A crate gripper's hook is a 4 mm steel blade that hangs from a hinge and is swung by a toggle. Two of these pieces join each blade to both; there are four hooks per machine and 12 machines a year, so 96.

Positions are from the hinge, hook shut: outward, then down.

- Hinge pin: 9.96 mm, turning.
- Toggle pin: 8 mm, fixed in this piece, at 5 mm inward and 19.4 down. 16 mm wide links turn on it alongside.
- Blade: faces 10 and 14 outward, top edge 49 down, bent claw from 74 down.
- The cylinder's 10 mm cross pin stands at 20 outward, 20.7 down, rises 35 to open the hook, and must stay clear.
- A crate's rim may rise to 36 below the hinge, inside the blade.
- Load per hook: 160 N of crate, and up to 750 N from the cylinder.

Everything this lug does lies in one plane, so it is a flat laser-cut plate: 6 mm S355, which welds well to the blade and gives both pins a fair length of bore.

The outline follows the neighbours. There is a 22 mm round eye at the hinge and a 16 mm one at the toggle pin, as wide as the links beside it. The arm to the blade is waisted and passes the cylinder's cross pin with about 2.3 mm to spare when shut, and 1 mm midway through the swing. Its lower edge comes down to 36 mm only where it reaches the blade, so the crate's rim stays free.

The foot sits on the blade's top edge and runs down its back as a rib, from 10 mm deep to 3 mm at the claw. That gives a long weld and stiffens the thin blade.

Both holes are drilled and reamed through the pair of lugs after welding, or heat would pull them out of line. The toggle pin's is 7.97 mm, for a press fit.

The part in CadQuery (millimetres):

```python
"""Hook lug. From the hinge, shut: x outward, y up. Its foot is a rib on the blade's back, and its waist clears the rod's pin."""

import math
import cadquery as cq

TIGHT = 0.03  # comes off the seat of a pressed bearing or dowel
FLOAT = 1  # end play where a welded, sawn or warm length meets a machined one
HOOK_T = 4
HOOK_OFFSET = 10
HOOK_EDGE = 74
HOOK_NOTCH = (116, 49)
HINGE_D = 10
RIM_Z = -36
ROD_OFFSET, LEVER_R, LINK_L, PAST_CENTRE = 20, 20, 25, 3
LUG_T = 6
LUG_R = 11
LUG_RIB = (10, 3)
LEVER_PIN = 8
LINK_W = 16


def polar(r, degrees):
    return r * math.cos(math.radians(degrees)), r * math.sin(math.radians(degrees))


LINK_RUN, LINK_RISE = polar(LINK_L, PAST_CENTRE)
LEVER_SHUT = ROD_OFFSET - LINK_RUN, -math.sqrt(LEVER_R ** 2 - (ROD_OFFSET - LINK_RUN) ** 2)
EYE_SHUT = LEVER_SHUT[1] - LINK_RISE

back, heel, clear = HOOK_OFFSET + HOOK_T, (LEVER_SHUT[0], LEVER_SHUT[1] - LINK_W / 2), HINGE_D / 2 + 2 * FLOAT
outline = [
    (-LUG_R, 0),
    (LEVER_SHUT[0] - LINK_W / 2, LEVER_SHUT[1]),
    LEVER_SHUT,
    heel,
    (HOOK_OFFSET, RIM_Z),
    (HOOK_OFFSET, -HOOK_NOTCH[1]),
    (back, -HOOK_NOTCH[1]),
    (back, -HOOK_EDGE),
    (back + LUG_RIB[1], -HOOK_EDGE),
    (back + LUG_RIB[0], -HOOK_NOTCH[1]),
    (back + LUG_RIB[0], EYE_SHUT - 2 * clear),
    (ROD_OFFSET - clear, EYE_SHUT - clear / 2),
    (LUG_R, 0),
]

lug = (
    cq.Workplane("XY")
    .polyline(outline).close().extrude(LUG_T)
    .union(cq.Workplane("XY").circle(LUG_R).extrude(LUG_T))
    .union(cq.Workplane("XY").moveTo(*LEVER_SHUT).circle(LINK_W / 2).extrude(LUG_T))
    .faces(">Z").workplane(origin=(0, 0, LUG_T))
    .pushPoints([(0, 0)]).hole(HINGE_D)
    .pushPoints([LEVER_SHUT]).hole(LEVER_PIN - TIGHT)
)

result = lug
```
